We need the body of an adjustable relief valve for the outlet of a grease pump. The owner must be able to set it at least from 50 to 300 bar, but not above about 350, for which the other pressure parts are sized. It is delivered set to 240 bar.

The body screws 10 mm into a 1/4 NPT female elbow and lies level. Released grease must leave downward. It holds these parts:
- a 5 mm steel ball;
- a stainless spring, 6.4 mm outside, 19.8 mm free, 16 N/mm, which is 16.4 mm long at the delivered setting and starts 1.5 mm beyond the ball's centre;
- an M8 x 20 set screw that presses on the spring from the open end, with an M8 lock nut, 13 mm across flats, against the body.

It sits outdoors in mud and is pressure-washed. One per pump, 2,000 a year.

The spring decides the seat. At 240 bar it gives 3.4 x 16 = 54 N, which balances 24 MPa on about 2.3 mm², a circle of 1.7 mm. A ball sealing on a 4 mm hole would need 300 N.

So the 4 mm inlet narrows to a 1.4 mm orifice that opens into a 140° cone. A 5 mm ball touches that cone on a 1.7 mm circle, just outside the orifice. Free-cutting steel is soft enough for a tap on the ball to coin the seat. The cone is cut after the orifice, so no burr stands on it, and is kept free of zinc.

The 6.8 mm chamber guides the spring with 0.2 mm a side. Its M8 thread is only 10 mm long, to stop the screw. The screw's end is chamfered to 5.5 mm and runs about 0.65 mm beyond the thread before it jams, 1.21 mm past the delivered setting: (3.4 + 1.21) x 16 = 74 N, or about 320 bar. An 11 mm thread would let it go on to (3.4 + 2.21) x 16 = 90 N, or about 390 bar, 40 above the limit. Where the screw jams depends on how the thread's last turn is cut, so each body is tried with its set screw, whose end must stop 11 to 10.4 mm deep: 345 to 304 bar. That depth is the screw's measured length less what stands out, as an M8 x 20 may be 0.4 mm longer or shorter, which is worth 28 bar.

A 3 mm vent leaves one side, 21 mm from the threaded tip. The body is turned from 17 mm hexagon bar and is 45 mm long.

The part in CadQuery (millimetres):

```python
"""Relief body."""

from math import radians, sqrt, tan
import cadquery as cq

NPT4 = (13.7, 1.411)
M8 = (8, 1.25)
ENGAGE4 = 10
RELIEF_AF, RELIEF_L, RELIEF_SEAT, RELIEF_CONE, RELIEF_VENT = 17, 45, 15, 140, 21  # the ball seals in the cone on a circle of 1.7, which a tap on the ball coins


def revolved(points):
    """Revolves (r, z) points about the z axis."""
    return cq.Workplane("XZ").polyline(points).close().revolve(360, (0, 0, 0), (0, 1, 0))


def point_of(d, angle=118):
    return d / 2 * tan(radians(90 - angle / 2))


PIPE_TAPER, PIPE_TIP, PIPE_RELIEF = 1 / 16, 13.25, (ENGAGE4, 3.15, 11.5)  # 1/4 NPT male: taper on the diameter, diameter at the tip
PIPE_L = PIPE_RELIEF[0] + PIPE_RELIEF[1]
PIPE_SHANK = [(PIPE_TIP - 2.2, 0), (PIPE_TIP + 1.1 * PIPE_TAPER, 1.1), (NPT4[0], (NPT4[0] - PIPE_TIP) / PIPE_TAPER)]


def pipe_end():
    start, _, root = PIPE_RELIEF
    return revolved([(0, 0), *[(d / 2, z) for d, z in PIPE_SHANK], (NPT4[0] / 2, start), (root / 2, start), (root / 2, PIPE_L), (0, PIPE_L)])


# the screw's chamfered end jams about 0.65 past the thread's end, at about 320 bar
thread_end = RELIEF_L - 10
tap_d = round(M8[0] - M8[1], 1)
RELIEF_CHAMBER = revolved([
    (0, RELIEF_L),
    (M8[0] / 2, RELIEF_L),
    (M8[0] / 2, thread_end),
    (tap_d / 2, thread_end),
    (tap_d / 2, RELIEF_SEAT + point_of(tap_d, RELIEF_CONE)),
    (0, RELIEF_SEAT),
])

inlet_d, orifice_d = 4, 1.4
inlet_depth = RELIEF_SEAT - 5
RELIEF_INLET = revolved([
    (0, 0),
    (inlet_d / 2, 0),
    (inlet_d / 2, inlet_depth),
    (orifice_d / 2, inlet_depth + point_of(inlet_d - orifice_d)),
    (orifice_d / 2, RELIEF_SEAT + 0.3),
    (0, RELIEF_SEAT + 0.3),
])

RELIEF_OUTLET = cq.Workplane("XZ", origin=(0, 0, RELIEF_VENT)).circle(3 / 2).extrude(RELIEF_AF / 2)

hexagon = cq.Workplane("XY", origin=(0, 0, PIPE_L)).polygon(6, 2 * RELIEF_AF / sqrt(3)).extrude(RELIEF_L - PIPE_L)

body = (
    pipe_end()
    .union(hexagon)
    .cut(RELIEF_CHAMBER)
    .cut(RELIEF_INLET)
    .cut(RELIEF_OUTLET)
)

result = body
```
